- Takes used water from a washfountain bowl into the building's waste tube.
- The bowl is 2 mm stainless sheet with a 48.5 mm hole, in the middle of a flat recess 62 mm across and 1.5 mm deep. Nothing may stand above the bowl floor except the strainer.
- Above: a domed stainless strainer, 57 mm across its feet, is welded on.
- Below the bowl: a rubber gasket (2.4 mm when squeezed, 47.2 mm bore), a 1.5 mm steel washer and a 9 mm locknut, 1-1/2 NPSM.
- Further down: a slip nut of the same thread, with a cone washer, seals a 38.1 mm waste tube that slides up inside.
- Warm soapy water without pressure; 5 to 50 °C.
- 600 a year.

Two standard fittings fix most of this part: the 1-1/2 NPSM nuts outside and the 38.1 mm tube inside. It is turned from 304 hollow bar, which saves boring out a solid one, and 304 welds to the strainer.

The flange is 57 mm across and 1.5 mm thick. It lies flush in the recess and bears on 4.25 mm of bowl all round the hole. The shank is 47.6 mm, inside the thread's class limits, and 45 mm long. Bowl, gasket, washer and locknut use 14.9 mm of it, which leaves 30 mm for the slip nut. The thread starts 5 mm under the flange, just above the locknut, and leaves a plain shank for the gasket to grip.

A 38.6 mm bore lets the tube slide with 0.5 mm of play. At the bottom it opens to 42.5 mm over 4 mm, as a seat for the cone washer. The 1.5 mm outside chamfer starts the nuts and still leaves a 1 mm land at the end.

The part in CadQuery (millimetres):

```python
"""Drain body."""

import cadquery as cq

T = 1.5
DRAIN_D = 47.6
DRAIN_BORE, DRAIN_CONE = 38.6, (42.5, 4)  # slip joint for 1 1/2 in (38.1) waste tube, and the seat of its washer
DRAIN_L = 45
DRAIN_CHAMFER = 1.5
STRAINER_D = 57

seat = cq.Workplane(
    obj=cq.Solid.makeCone(DRAIN_CONE[0] / 2, DRAIN_BORE / 2, DRAIN_CONE[1], pnt=cq.Vector(0, 0, -DRAIN_L))
)

result = (
    cq.Workplane("XY")
    .circle(STRAINER_D / 2)
    .extrude(T)
    .union(cq.Workplane("XY").circle(DRAIN_D / 2).extrude(-DRAIN_L))
    .faces("<Z")
    .edges()
    .chamfer(DRAIN_CHAMFER)
    .cut(cq.Workplane("XY", origin=(0, 0, -DRAIN_L)).circle(DRAIN_BORE / 2).extrude(DRAIN_L + T))
    .cut(seat)
)
```
